- Job: carries the two pins that lock a folding handle, so that the user can draw both back together by hand, without tools.
- Datum: the inner end face of the handle's pivot boss, 30 mm in diameter and 36 mm long.
- Pins: hardened, 6 m6 × 50 mm, parallel to the pivot axis, opposite each other at 10 mm radius. They pass through the boss and must reach 6 mm beyond it.
- An M10 handwheel stud runs through the middle. The wheel's 20 mm hub presses this part against the boss.
- The pins take the handle's torque in shear beyond the boss; this part only holds them square and in place.
- Two a machine, 6,000 a year. Wet hands, rain, gloves.

The pins' length settles the thickness: 50 − 36 − 6 leaves 8 mm, so their ends lie flush with the ring's outer face. Eight millimetres is also enough press length to keep them parallel.

I turn the ring from S235 bar and zinc plate it, since hands and the handwheel would wear paint off. The two holes are reamed to 5.98 mm for a press fit on the m6 pins. The 10.5 mm bore clears the M10 stud and leaves 1.75 mm of wall to each pin hole.

The outside is 34 mm, so the ring stands 2 mm proud of the boss all round. Fingers can get behind that edge to pull it back. The rims have 0.5 mm chamfers.

The part in CadQuery (millimetres):

```python
"""Lock ring."""

import cadquery as cq

LOCK_D = 34
LOCK_T = 8
LOCK_PIN = 6
LOCK_R = 10

HANDLE_BORE = 10.5
LOCK_PINS = [(LOCK_R, 0), (-LOCK_R, 0)]

result = (
    cq.Workplane("XY")
    .circle(LOCK_D / 2)
    .extrude(LOCK_T)
    .edges("%CIRCLE")
    .chamfer(0.5)
    .faces(">Z")
    .workplane()
    .hole(HANDLE_BORE)
    .pushPoints(LOCK_PINS)
    .hole(LOCK_PIN - 0.02)
)
```
